- Ties together the upper ends of one side of a circuit board rack, and keeps them upright and in line.
- Datum: x along the bar from the rack's middle; all uprights stand on one centre line.
- Six flat slats, 8 mm thick along x and 13 mm wide, at x -180, -112, -56, 0, 56 and 112. They must not twist.
- Two round posts, 14 mm in diameter, at x -146 and 154.
- Every upright has an M4 thread in its end, 12 mm deep; M4 x 16 cap screws are used. Nothing may stand up from the bar.
- A sensor's light field begins at x 169.
- Load: light pushes from boards and hands. Static charge must drain through it.
- 400 a year.

One screw in the end of a slat cannot stop it twisting, so the bar has to locate the slats by shape. Six cross grooves, 8.4 mm wide and 2 mm deep, hold them square with 0.4 mm of play. Two round seats of 14.2 mm do the same for the posts.

The bar is 6061 flat, 25 x 12 mm, milled from both sides and given a conductive conversion coat, so that charge can pass from the slats.

The thickness follows from the screws. A counterbore 4.5 mm deep sinks the 4 mm head, the groove takes 2 mm, and 5.5 mm of metal remains to clamp. The M4 x 16 screw then enters the upright by 10.5 mm, short of its 12 mm of thread.

From x -190 to 164 the bar covers every upright and stops 5 mm before the light field.

The model, in OpenSCAD:

```openscad
// Top bar. The outer face lies on z = 0; grooves and seats in the other face locate slats and posts.

$fn = 96;

CLEAR_4 = 4.5;
BAR_XS = [-190, 164];
BAR_W = 25;
BAR_T = 12;
BAR_GROOVE = 2;
SLAT_XS = [-180, -112, -56, 0, 56, 112];
RACK_POST_XS = [-146, 154];
RACK_POST_D = 14;
SLAT_T = 8;
SLAT_PLAY = 0.4;

UPRIGHT_XS = concat(SLAT_XS, RACK_POST_XS);
BAR_SINK = 4.5;

eps = 0.01;

module bar() {
    groove_w = SLAT_T + SLAT_PLAY;

    difference() {
        translate([BAR_XS[0], -BAR_W / 2, 0])
            cube([BAR_XS[1] - BAR_XS[0], BAR_W, BAR_T]);

        for (x = SLAT_XS)
            translate([x - groove_w / 2, -BAR_W / 2 - eps, BAR_T - BAR_GROOVE])
                cube([groove_w, BAR_W + 2 * eps, BAR_GROOVE + eps]);

        for (x = RACK_POST_XS)
            translate([x, 0, BAR_T - BAR_GROOVE])
                cylinder(d = RACK_POST_D + 0.2, h = BAR_GROOVE + eps);

        for (x = UPRIGHT_XS)
            translate([x, 0, -eps]) {
                cylinder(d = CLEAR_4, h = BAR_T + 2 * eps);
                cylinder(d = 7.5, h = BAR_SINK + eps);
            }
    }
}

bar();
```
